- Rear wall of a shear's control console; it fixes the console to the machine's front panel.
- It closes a folded housing whose inside is 506 mm wide and 323 mm high.
- Datum: middle of the width, lower inside edge. Positions are (across, up) in mm, seen from the front.
- The panel has M6 threads at (±180, 149) and (±180, 259).
- A cable gland with an M20 thread sits at (150, 80), in front of a 40 mm hole in the panel.
- A terminal strip lies on the wall. Its two M4 screws go on into the panel at (−40, 33) and (−40, 147).
- Load: the console with its devices, about 10 kg.
- Indoors, dusty; 60 a year.

The wall lies flat against a thick steel panel, which backs it up almost everywhere, so it needs no folds or ribs of its own. A plain 2 mm sheet of DC01 is enough for 10 kg on four M6 screws, and it welds well to a thin housing.

It measures 506 × 323 mm and fits just inside the housing, so the seam runs round its edge and the rear stays flush with the panel.

All holes are laser cut with the outline. The M6 holes are 6.6 mm and the M4 holes 4.5 mm, so small errors in the panel's threads do no harm. The gland's hole is 20.5 mm, closed by the gland itself, which keeps dust out. The terminal strip's screws run on into the panel and clamp the strip through the sheet, so it needs no threads.

The part in FreeCAD (millimetres):

```python
"""Console back.

x runs across from the middle of the width, y to the rear and z up from the machine's floor: the lower inside edge is z = 1160.
"""

import FreeCAD as App
import Part
from FreeCAD import Vector

Y = Vector(0, 1, 0)
SIDES = (-1, 1)  # left, right


def row(count, pitch, middle=0):
    """Evenly spaced places about a middle."""
    return [middle + pitch * (k - (count - 1) / 2) for k in range(count)]


def corners(a, b, centre=(0, 0)):
    """The four places at plus and minus a and b from a centre."""
    return [(centre[0] + i * a, centre[1] + j * b) for i in SIDES for j in SIDES]


CONSOLE_W = 510
CONSOLE_T = 2
CONSOLE_TOP = 1485
CONSOLE_LOW = 1158
CONSOLE_SCREWS = corners(180, 55, (0, 1364))
CONSOLE_CABLE = (150, 1240)
CONSOLE_GLAND_HOLE = 20.5  # for an M20 gland
CONSOLE_STRIP = (-40, 1250)
STRIP_SCREWS = [(0, z) for z in row(2, 114)]
CLEAR = {3: 3.4, 4: 4.5, 5: 5.5, 6: 6.6, 8: 9, 10: 11, 12: 13.5, 16: 17.5, 20: 22}


def slab(xs, ys, zs):
    """A box between two values on each axis."""
    (x0, x1), (y0, y1), (z0, z1) = xs, ys, zs
    return Part.makeBox(x1 - x0, y1 - y0, z1 - z0, Vector(x0, y0, z0))


def span(size, middle=0):
    return middle - size / 2, middle + size / 2


def drill(shape, places, way, diameter, depth):
    return shape.cut([Part.makeCylinder(diameter / 2, depth, at, way) for at in places])


def on_front(y, places, centre=(0, 0)):
    return [Vector(centre[0] + x, y, centre[1] + z) for x, z in places]


back = slab(span(CONSOLE_W - 2 * CONSOLE_T), (0, CONSOLE_T), (CONSOLE_LOW + CONSOLE_T, CONSOLE_TOP - CONSOLE_T))
back = drill(back, on_front(0, CONSOLE_SCREWS), Y, CLEAR[6], CONSOLE_T)
back = drill(back, on_front(0, [CONSOLE_CABLE]), Y, CONSOLE_GLAND_HOLE, CONSOLE_T)
back = drill(back, on_front(0, STRIP_SCREWS, CONSOLE_STRIP), Y, CLEAR[4], CONSOLE_T)

result = back
Part.show(result)
```
